The motor's power lead needs a sealed outlet on top of the housing. Datum: the housing's top face and the outlet's middle; forward is toward the shaft.

Two blind M2.5 threads lie 13 mm to either side. A rubber pad, 3.2 thick when free, seals the foot and works at 2.7. Three 1.9 mm cores rise through it in a row, 3.4 apart, 4.6 behind the middle and centred 3.2 to one side. An earth core rises 4.3 to the other side, 3.8 behind the middle. All four bend at about 6 mm radius into a 6.5 mm lead, which leaves level, forward and 20° toward the earth's side.

A gland nut, 14.8 across, squeezes a 9.8 mm rubber bush against the outlet's end. Its bore is 12.0, with inward ridges 0.35 high at 1.25 pitch, over 5.4 mm.

Nothing may stand more than 18 mm above the face. The housing reaches 85 °C and gets hosed. Make 20,000 a year.

Live cores bend inside this part, so it is an insulator: flame-retardant nylon with 30% glass, stiff enough at 85 °C to hold the rubber squeezed. Injection moulding forms the room, neck and thread in one piece, with a slide for the neck's bore.

The neck's axis lies 5.3 mm above the foot, or 8.0 above the housing. The nut's radius is 7.4, so it turns with 0.6 mm to spare. The roof is 11.4 high and runs on flat over the neck, so the hood ends 14.1 above the face and the nut 15.4. Walls of 2 mm leave room for the bends, and the 7.6 mm bore passes the lead.

Each screw has a narrow ear, 6 wide and 2.5 thick. Under each ear two stops, 2.7 high, rest on the housing, so the screws clamp plastic on metal and the pad is squeezed by a fixed 0.5 mm.

The thread has three turns of a 0.35 mm ridge, and the neck's end face backs the bush.

The part in build123d (millimetres):

```python
"""Power hood.

Its origin is the middle of its foot, 2.7 above the housing's top face. z points up, the shaft lies toward -y, and the earth core toward +x.
"""

import math
from functools import cache
from build123d import *

DRAFT = 3
MOULD_DRAFT = 1
RIB_DRAFT = 0.5
EDGE_BREAK = 0.3
M25_CLEAR = 2.9
HOOD_W, HOOD_L, HOOD_SHOULDER, HOOD_R = 21, 15.4, 7.2, 1
HOOD_TOP_W, HOOD_TOP_L, HOOD_H = 17, 10, 11.4
HOOD_WALL = 2
FOOT_W, EAR_L, EAR_H, EAR_ROOT_R = 31.4, 6, 2.5, 1
HOOD_SCREWS, HOOD_SCREW_ROOM = 26, 5.8
STOP_L = 3.6
STOP_W = 1.3
STOP_X = 12.7
STOP_Y = 2.2
BASE_T, BASE_FITTED = 3.2, 2.7
NECK_D, NECK_Z, NECK_TURN = 14.2, 5.3, 20  # the neck lies level, and is swung aside
NECK_L = 13.4  # from the hood's middle to its shoulder
NECK_BORE = 7.6
GLAND_THREAD, GLAND_PITCH, GLAND_DEPTH, GLAND_FLANK = 12, 1.25, 0.35, 30
GLAND_PLAY, GLAND_RIDGE = 0.05, 0.54  # over the crests, and the ridge's width at half its height
GLAND_TURNS, GLAND_START, GLAND_THREAD_L = 3, 0.9, 5.4  # the last two from the shoulder
NECK_END = NECK_L + GLAND_THREAD_L
UP = (Align.CENTER, Align.CENTER, Align.MIN)


def lean(height, degrees):
    """How far a drafted wall leans over its height."""
    return height * math.tan(math.radians(degrees))


def turned(x, y, degrees):
    c, s = math.cos(math.radians(degrees)), math.sin(math.radians(degrees))
    return (x * c - y * s, x * s + y * c)


def around(points, count):
    """The points, repeated evenly round the axis, with their corner radii."""
    return [(*turned(x, y, 360 * k / count), *radius) for k in range(count) for x, y, *radius in points]


def oblong(x0, x1, y0, y1, *radius):
    return [(x0, y0, *radius), (x1, y0, *radius), (x1, y1, *radius), (x0, y1, *radius)]


def centred(width, length, *radius):
    return oblong(-width / 2, width / 2, -length / 2, length / 2, *radius)


def face_of(points):
    clockwise = sum(a[0] * b[1] - b[0] * a[1] for a, b in zip(points, [*points[1:], points[0]])) < 0
    face = Face(Wire.make_polygon([p[:2] for p in (points[::-1] if clockwise else points)]))
    for radius in sorted({p[2] for p in points if len(p) > 2}):
        corners = [Vector(p[:2]) for p in points if p[2:] == (radius,)]
        face = face.fillet_2d(radius, [v for v in face.vertices() if any((Vector(v) - c).length < 1e-6 for c in corners)])
    return face


class Outline(BaseSketchObject):
    """A polygon through (x, y) or (x, y, corner radius)."""

    def __init__(self, points, mode=Mode.ADD):
        super().__init__(face_of(points), mode=mode)


class Drafted(BasePartObject):
    """An outline extruded from z = start to z = end, with its walls leaning in by the draft angle."""

    def __init__(self, points, start, end, angle, mode=Mode.ADD):
        prism = Solid.extrude_taper(face_of(points), (0, 0, abs(end - start)), angle)
        super().__init__(Pos(0, 0, start) * (prism if end > start else prism.mirror(Plane.XY)), mode=mode)


EARS = [(-HOOD_SCREWS / 2, 0), (HOOD_SCREWS / 2, 0)]
NECK = Location((0, 0, NECK_Z), (0, 0, NECK_TURN)) * Rot(90, 0, 0)  # z along the neck, from the hood's middle
NECK_ROOT = 2  # where the neck and its bore start, inside the hood


@cache
def hood_block(wall=0):
    """Upright walls under a hipped roof; with a wall, the room inside them."""
    knee, slope = HOOD_SHOULDER - wall / 3, lean(HOOD_SHOULDER, MOULD_DRAFT)
    with BuildPart() as block:
        for z, width, length, inset in ((0, HOOD_W, HOOD_L, wall), (knee, HOOD_W, HOOD_L, wall + slope), (HOOD_H - wall, HOOD_TOP_W, HOOD_TOP_L, wall / 2)):
            with BuildSketch(Plane.XY.offset(z)):
                RectangleRounded(width - 2 * inset, length - 2 * inset, HOOD_R)
        loft(ruled=True)
    return block.part


@cache
def neck_bore():
    with BuildPart() as bore:
        with Locations(NECK * Pos(0, 0, NECK_ROOT)):
            Cone(NECK_BORE / 2, NECK_BORE / 2 + lean(NECK_END - NECK_ROOT, RIB_DRAFT), NECK_END - NECK_ROOT, align=UP)
    return bore.part


@cache
def gland_ridge(root, way):
    """The thread's ridge, standing out (1) or in (-1) from the radius of its root. It starts on +x at z = 0."""
    half = lambda height: GLAND_RIDGE / 2 - lean(height - GLAND_DEPTH / 2, GLAND_FLANK)
    with BuildPart() as ridge:
        with BuildSketch(Plane.XZ) as section:
            Outline([(root + way * height, side * half(height)) for height, side in ((-0.1, -1), (GLAND_DEPTH, -1), (GLAND_DEPTH, 1), (-0.1, 1))])
        turn = sweep(section.sketch, Edge.make_helix(GLAND_PITCH, GLAND_PITCH, root), is_frenet=True, mode=Mode.PRIVATE)
        with Locations(*[(0, 0, k * GLAND_PITCH) for k in range(GLAND_TURNS)]):
            add(turn)
    return ridge.part


def ears_outline(inset):
    """Both ears, with the fillets by which they run into the side walls."""
    tip, side, wall = FOOT_W / 2 - inset, EAR_L / 2 - inset, HOOD_W / 2 - 0.2
    half = [(tip, side, HOOD_R), (wall, side, EAR_ROOT_R), (wall, HOOD_L / 2 - 2 * HOOD_R)]
    return around([(x, -y, *radius) for x, y, *radius in half[::-1]] + half, 2)


@cache
def make_hood():
    neck, root = NECK_D / 2, GLAND_THREAD / 2 - GLAND_DEPTH - GLAND_PLAY
    with BuildPart() as hood:
        # The neck, on which the roof runs on as a flat
        with BuildSketch(Plane(NECK * Plane.XZ.location)):
            Outline([(0, NECK_ROOT), (neck, NECK_ROOT), (neck, NECK_L, EDGE_BREAK), (root, NECK_L), (root, NECK_END - EDGE_BREAK), (root - EDGE_BREAK, NECK_END), (0, NECK_END)])
        revolve(axis=Axis(NECK))
        split(bisect_by=Plane.XY.offset(HOOD_H), keep=Keep.BOTTOM)
        Drafted(centred(FOOT_W, HOOD_L + 2 * EDGE_BREAK), -BASE_T, 0, DRAFT, mode=Mode.SUBTRACT)  # it clears the base
        add(NECK * Pos(0, 0, NECK_L + GLAND_START) * gland_ridge(root, 1))
        add(hood_block())
        # A narrow ear for each screw, with room for its head
        with Locations(*[(x, y, EAR_H) for x, y in EARS]):
            Cone(HOOD_SCREW_ROOM / 2, HOOD_SCREW_ROOM / 2 + lean(HOOD_H, MOULD_DRAFT), HOOD_H, align=UP, mode=Mode.SUBTRACT)
        for z in (0, EAR_H):
            with BuildSketch(Plane.XY.offset(z)):
                Outline(ears_outline(lean(z, MOULD_DRAFT)))
        loft(ruled=True)
        add([hood_block(HOOD_WALL), neck_bore()], mode=Mode.SUBTRACT)
        with Locations(*EARS):
            Cone(M25_CLEAR / 2 - lean(EAR_H, MOULD_DRAFT), M25_CLEAR / 2, EAR_H, align=UP, mode=Mode.SUBTRACT)
        with BuildSketch():  # the stops
            with GridLocations(2 * STOP_X, 2 * STOP_Y, 2, 2):
                SlotOverall(STOP_L, STOP_W)
        extrude(amount=-BASE_FITTED, taper=MOULD_DRAFT)
    return hood.part


result = make_hood()
```
